Datum: the bore's axis, and the flat end of the carrier's plastic ring (x 0), with the air on the + side.

- Pushes the carrier of a rodless air cylinder: 393 N at 8 bar, up to 1 m/s, in an oval bore 34.1 x 16 mm.
- The ring has a 9.7 mm hole on the axis, with a 0.5 mm chamfer at its mouth. The thrust must go into its face.
- A 3 mm cross pin at x -39, 1.3 mm below the axis, only draws the piston back.
- A belt passes above the tail. Its underside is 1.6 mm over the axis at the pin and 1.1 mm at x -42.5.
- A cup seal, 3.2 mm long, sits against the ring and needs 2.2 mm between bore and piston.
- At the end of the stroke the cover stands at x 6, and its 5 mm cushion pipe reaches x -16. The pipe's collar, 7 mm across, lies on the cover and reaches x 5. A floating seal, 8.6 mm across and 2.1 mm long, grips the pipe.
- 3,000 a year.

From front to tail every outer step is smaller than the last, so the piece can be moulded along its axis without slides. The ring's face helps: it forms the rear wall of the cup seal's groove, and the piston needs only a front flange, 2 mm thick and 0.4 mm clear of the bore.

PA6 is tough enough for the thrust, which goes from the head's flat back straight into the ring. The pin's hole is 3.4 mm, so the pin stays out of that path.

A 9.4 mm shank enters the ring. It is hollow to x -17, 1 mm past the tip of the cushion pipe, with about 1.6 mm of wall. Behind it a blade, 3.4 × 5.4 mm, reaches the pin, and its tip is bevelled by 1.2 mm to pass under the belt.

The floating seal's groove, 9 mm across and 2.5 mm long, is an undercut behind a 7.6 mm mouth. It is turned after moulding, and the pin hole is drilled.

The model, in build123d:

```python
"""Piston."""

from build123d import *

EDGE = 0.4  # half the radius of the blade's corners
DRAFT, ROOT_R = 0.6, 0.5  # draft and inside radius of the mouldings
BORE_W, BORE_H, BORE_Z = 34.1, 16, 14.5  # oval with the area of a 25 mm circle, which the extruder draws to size
YOKE_L = 40
PIN_X = 16
PIN_Z = 13.2
PIN_HOLE = 3.4  # loose in the piston, so that the thrust goes through the wear ring
RING_L = 35
RING_CHANNEL = 10
SEAT_L, FLANGE_T, FLANGE_PLAY, SEAL_H = 3.5, 2, 0.4, 2.2  # piston head
SHANK_D = 9.4
SHANK_L = 19
BLADE = (3.4, 5.4)
BLADE_L = 23.5
BLADE_TIP = (3.5, 1.2)
SOCKET_D, SOCKET_DEPTH, SOCKET_MOUTH, PISTON_WALL = 6.2, 22.5, (7.6, 1.3), 1.6  # the piston's hollows
CUSHION_GROOVE = (9, 2.5)
SEAL_L = 3.2
RING_X = YOKE_L / 2 + RING_L  # where the piston's head bears on its wear ring
HEAD_L = SEAT_L + FLANGE_T


def across(x, z=0):
    """The plane square to the stroke at x."""
    return Plane.YZ.offset(x).shift_origin((x, 0, z))


def facing(point, way):
    return Plane(origin=point, z_dir=way)


def oval(inset):
    """The bore's outline, made smaller all round."""
    return SlotOverall(BORE_W - 2 * inset, BORE_H - 2 * inset)


def edges_at(part, x, reach):
    """The edges that lie in the plane at x, within reach of the axis."""
    boxes = [(edge, edge.bounding_box()) for edge in part.edges()]
    return [edge for edge, box in boxes if abs(box.min.X - x) + abs(box.max.X - x) < 0.01 and max(box.max.Y, -box.min.Y) < reach]


def piston_moulding():
    """Origin on the bore's axis, in the back of the head; the air lies toward +x."""
    with BuildPart() as piston:
        with BuildSketch(across(HEAD_L)):
            oval(FLANGE_PLAY)
        extrude(amount=-FLANGE_T, taper=DRAFT)
        with BuildSketch(across(SEAT_L)):
            oval(SEAL_H)
        extrude(amount=-SEAT_L, taper=DRAFT)
        with BuildSketch(across(0)):
            Circle(SHANK_D / 2)
        extrude(amount=-SHANK_L, taper=DRAFT)
        with BuildSketch(across(-SHANK_L, PIN_Z - BORE_Z)):
            RectangleRounded(*BLADE, 2 * EDGE)
        extrude(amount=-BLADE_L, taper=DRAFT)
        with BuildSketch(Plane.XZ):  # the belt passes over the blade's tip
            x, z = -SHANK_L - BLADE_L, PIN_Z - BORE_Z + BLADE[1] / 2
            Polygon((x, z - BLADE_TIP[1]), (x + BLADE_TIP[0], z), (x, z), align=None)
        extrude(amount=BLADE[0], both=True, mode=Mode.SUBTRACT)
        # Socket for the cushion pipe, and cored sides
        with BuildSketch(across(HEAD_L)):
            Circle(SOCKET_D / 2)
        extrude(amount=-SOCKET_DEPTH, taper=DRAFT, mode=Mode.SUBTRACT)
        with BuildSketch(across(HEAD_L)):
            Circle(SOCKET_MOUTH[0] / 2)
        extrude(amount=-SOCKET_MOUTH[1] - CUSHION_GROOVE[1], taper=DRAFT, mode=Mode.SUBTRACT)
        with BuildSketch(across(HEAD_L)) as cores:
            oval(SEAL_H + PISTON_WALL)
            Circle(CUSHION_GROOVE[0] / 2 + PISTON_WALL, mode=Mode.SUBTRACT)
            fillet([v for v in cores.vertices() if abs(v.X) < CUSHION_GROOVE[0] / 2 + 1], 0.8)
        extrude(amount=FLANGE_T - HEAD_L, taper=DRAFT, mode=Mode.SUBTRACT)
        for x, reach in ((0, RING_CHANNEL / 2), (-SHANK_L, BLADE[0]), (HEAD_L - SOCKET_DEPTH, SOCKET_D), (FLANGE_T, BORE_W)):
            fillet(edges_at(piston, x, reach), ROOT_R)
        fillet(edges_at(piston, SEAT_L, BORE_W / 2 - SEAL_H / 2), SEAT_L - SEAL_L)
    return piston.part


with BuildPart() as piston:
    add(piston_moulding())
    with BuildSketch(across(HEAD_L - SOCKET_MOUTH[1])):
        Circle(CUSHION_GROOVE[0] / 2)
    extrude(amount=-CUSHION_GROOVE[1], mode=Mode.SUBTRACT)
    with Locations(facing((PIN_X - RING_X, 0, PIN_Z - BORE_Z), (0, 1, 0))):
        Hole(PIN_HOLE / 2, BLADE[0])

result = piston.part
```
